A robot's camera turret is a box 172 mm wide and 150 deep, whose top front edge is bevelled at 45° over 12.3 mm. It needs a lid, 100 a year, that seals it to IP65 on a 1 mm rubber gasket squeezed to 0.8, over the bevel too; the lid's own bevel then measures 11 mm outside. From the turning axis (x right as seen from the front, y rearward, mm), the box has M3 threads at (0, 69), (±80, 69) and (±80, 34), and four in the bevel, 6.5 mm down its slope, at x ±26.5 and ±79.5. The lid also carries two pods with the tilting head between them: about 2.5 kg, and up to 8.2 N m about the tilt axis. Each pod takes M3 screws from below at x 40.5, 58, 39.5 and 70, y −41, −50, 22 and 23, mirrored for the other. Cables pass in 8 mm fittings at (−28, 14), (12, 34), (±70.5, −44) and (±61, 13).

Box top and bevel are two flat faces, so one sheet with a single 45° bend closes both. A flat lid with a separate front strip would put a joint right where rain runs down. The bent lip also stiffens the front edge, near which the pods stand.

I use 5052-H32, which bends without cracking, 2.28 mm thick with an inside radius of 2.5 mm. The outline and the holes in the flat top are laser-cut: thirteen of 3.4 mm for M3 screws and six of 8.2 mm for cables.

The lip is only about 15 mm wide, and its four screw holes lie under 8 mm from the crease. Cut before bending, they would be pulled oval, so they are drilled afterwards. Powder coat keeps the weather off, with the seats masked.

The part in FreeCAD (millimetres):

```python
"""Turret lid. x and y are from the turning axis, z from the box's underside, 62 below the lid's top; its front edge is bent down over the box's bevel."""

import math
import FreeCAD as App
import Part
from FreeCAD import Vector

CLEAR = {3: 3.4, 4: 4.5, 5: 5.5, 6: 6.6, 8: 9}  # clearance holes by thread
BOX_W = 172
BOX_D = 150
BOX_Z = 192
POD_Z = 254
BOX_LID_T = 2.28
BOX_BEVEL = 11
LID_BEND_R = 2.5
BEVEL_BOLTS, BOX_BOLTS = (-79.5, -26.5, 26.5, 79.5), [(-80, 69), (0, 69), (80, 69), (-80, 34), (80, 34)]
BAY_Y = 13
OPTIC_BOLTS, OPTIC_WIRES = [(40.5, -41), (58, -50), (39.5, 22), (70, 23)], [(70.5, -44), (61, BAY_Y)]
LID_GLANDS = [(-28, 14), (12, 34)]
SIDES = (-1, 1)


def both_sides(points):
    return [(side * x, y) for side in SIDES for x, y in points]


def drills(places, normal, d, depth):
    """Cylinders for holes that enter at these places and run against the normal."""
    return [Part.makeCylinder(d / 2, depth, place, -normal) for place in places]


def lid_sheet(thickness, bend_r):
    """A sheet that follows the turret's top and its bevel."""
    def skin(inset):
        top, drop = POD_Z - BOX_Z - inset, inset / math.sqrt(2)
        return [
            Vector(-BOX_W / 2, BOX_D / 2, top),
            Vector(-BOX_W / 2, BOX_BEVEL - BOX_D / 2 + inset * math.tan(math.radians(22.5)), top),
            Vector(-BOX_W / 2, drop - BOX_D / 2, POD_Z - BOX_Z - BOX_BEVEL - drop),
        ]

    outer, inner = skin(0), skin(thickness)
    section = Part.Face(Part.makePolygon(outer + inner[::-1] + outer[:1]))
    sheet = section.extrude(Vector(BOX_W, 0, 0))
    for corner, radius in ((outer[1], bend_r + thickness), (inner[1], bend_r)):
        middle = corner + Vector(BOX_W / 2, 0, 0)
        bend = [e for e in sheet.Edges if e.CenterOfMass.distanceToPoint(middle) < 0.01]
        sheet = sheet.makeFillet(radius, bend)
    return sheet


top = POD_Z - BOX_Z
up = Vector(0, 0, 1)
bolts = [Vector(x, y, top) for x, y in BOX_BOLTS + both_sides(OPTIC_BOLTS)]
wires = [Vector(x, y, top) for x, y in LID_GLANDS + both_sides(OPTIC_WIRES)]

# The sloping strip along the turret's front edge
bevel_normal = Vector(0, -1, 1)
bevel_bolts = [Vector(x, BOX_BEVEL / 2 - BOX_D / 2, top - BOX_BEVEL / 2) for x in BEVEL_BOLTS]

lid = lid_sheet(BOX_LID_T, LID_BEND_R)
lid = lid.cut(
    drills(bolts, up, CLEAR[3], BOX_LID_T)
    + drills(wires, up, 8.2, BOX_LID_T)
    + drills(bevel_bolts, bevel_normal, CLEAR[3], BOX_LID_T)
)

result = lid
Part.show(result)
```
